Design the side wall of a short belt conveyor that carries upright 50 kg sacks. A paddle pushes each sack sideways off the belt, over the wall. One design should do for left and right; 120 a year.

Zero is the head drum's axis. The tail drum is 2,510 mm away. The drums are 159 mm across, and a 4 mm belt, 400 wide, runs on them. The walls' inner faces are 500 apart. Shafts are 25 mm and run in flange bearings outside, each with two M10 bolts 99 mm apart, one above and one below the axis. The tail must move 15 mm in and 50 out to tension the belt, and complete drums should go in from the ends. Legs hold the wall at 700 and 2,220.

A sack has to slide over this wall, so the wall ends at the drum's upper surface, 4 mm below the belt's face. The top edge is folded outward, which gives a smooth, stiff rim. The bottom edge is folded inward and ends 25 mm short of the belt's edge.

The result is a Z of 3 mm S235, 160 high and 2,690 long, laser-cut and bent. The worst place for a sack is over the head drum, 700 mm beyond the nearest leg. If it slides across there, one wall bears all of its 490 N: about 343 Nm, still only some 15 MPa, so 3 mm is there for welding and bolting.

Slots 28 mm high are open at the ends, so a drum slides in with its shaft. Above and below them, 11 mm slots give the bearing bolts 65 mm of travel. Only the tail needs that, but with both ends cut alike the wall turns round to serve the other side.

The model, in OpenSCAD:

```openscad
// Feed side. x = 0 is midway between the drums, with the head drum's axis at x = -1255; y = 0 is the inner face, with the outside toward -y; z = 0 is the height of the axes.

$fn = 96;

board_t = 3;
board_end = 90;
drum_d = 159;
take_up = [-15, 50];
flange_bolts = 99;
feed = 2510;

flange_y = 25;
bend_r = 2 * board_t;  // inner radius
eps = 0.01;

top = drum_d / 2;
half = feed / 2;
foot = -drum_d / 2 - 0.5;

function arc(c, r, from, to, n = $fn / 4) =
    [for (i = [0 : n]) let (a = from + (to - from) * i / n) c + r * [cos(a), sin(a)]];

// Section of the bent sheet, in y and z: the top flange goes out, the foot goes in.
module folded() {
    outer_r = bend_r + board_t;
    top_bend = [-outer_r, top - outer_r];
    foot_bend = [bend_r, foot + outer_r];

    polygon(concat(
        [[-flange_y, top - board_t]],
        arc(top_bend, bend_r, 90, 0),
        arc(foot_bend, outer_r, 180, 270),
        [[flange_y, foot], [flange_y, foot + board_t]],
        arc(foot_bend, bend_r, 270, 180),
        arc(top_bend, outer_r, 0, 90),
        [[-flange_y, top]]
    ));
}

// Slot through the web, with its centre at x, z and its length along x.
module slot(d, run, x, z) {
    translate([x, eps, z])
        rotate([90, 0, 0])
            linear_extrude(board_t + 2 * eps)
                hull()
                    for (s = [-1, 1])
                        translate([s * run / 2, 0])
                            circle(d = d);
}

difference() {
    rotate([90, 0, 90])
        linear_extrude(2 * (half + board_end), center = true)
            folded();

    for (s = [-1, 1]) {
        slot(28, 2 * board_end + 30, s * (half + board_end), 0);

        for (t = [-1, 1])
            slot(11, take_up[1] - take_up[0],
                 s * (half + (take_up[0] + take_up[1]) / 2), t * flange_bolts / 2);
    }
}
```
